A ball camera on the bow of an uncrewed boat needs a clear, watertight cover that stands spray, sun and a knock from a branch. The cover is bonded into a round rebate 92.6 mm across and 9 mm deep; from the rebate's floor as datum, the camera's ball of 29 mm radius has its centre 13.8 mm up, and its 18 mm lens looks forward at 17.8 mm, reaching 31 mm from the axis. Supply 150 a year.

The camera must see out, and the cover must survive a branch, so the material is clear polycarbonate, which is far tougher than acrylic. Plain polycarbonate yellows and grows brittle in the sun, so the sheet must be a UV-protected grade, with its protected face outward. A 3 mm sheet is drawn over a polished plug, which at 150 a year is much cheaper than a polished injection mould. It ends about 1.8 mm thick.

The shape is a half ball of 45 mm radius on a 20 mm skirt. The skirt puts the ball high enough to clear the camera by about 20 mm at the top, and gives a straight wall for the bond. Its 3 degrees of draft let it off the plug and widen the foot to 92.2 mm, leaving about 0.2 mm of glue all round at the foot. As the skirt leans in from the rebate's upright wall, the glue thickens to about 0.6 mm near the rim, so it must be a gap-filling one.

The lens looks out mostly through the skirt, from the rebate's rim up. That wall is nearly upright and curved one way only, so it bends the picture little. There are no holes: the bond is the dome's only joint.

CAD program (CadQuery, mm):

```python
"""Dome."""

import math
import cadquery as cq

dome_r = 45
dome_wall = 1.8
dome_skirt = 20


def dome_body(wall=0.0, foot=0):
    """A half ball on a skirt with 3 degrees of draft."""
    r, lean = dome_r - wall, math.radians(3)
    knee = (r * math.cos(lean), dome_skirt + r * math.sin(lean))
    half = (lean + math.pi / 2) / 2
    return (
        cq.Workplane("XZ")
        .moveTo(0, dome_skirt + r)
        .lineTo(0, foot)
        .lineTo(knee[0] + (knee[1] - foot) * math.tan(lean), foot)
        .lineTo(*knee)
        .threePointArc(
            (r * math.cos(half), dome_skirt + r * math.sin(half)),
            (0, dome_skirt + r),
        )
        .close()
        .revolve(360, (0, 0, 0), (0, 1, 0))
    )


result = dome_body().cut(dome_body(dome_wall, -10))
```
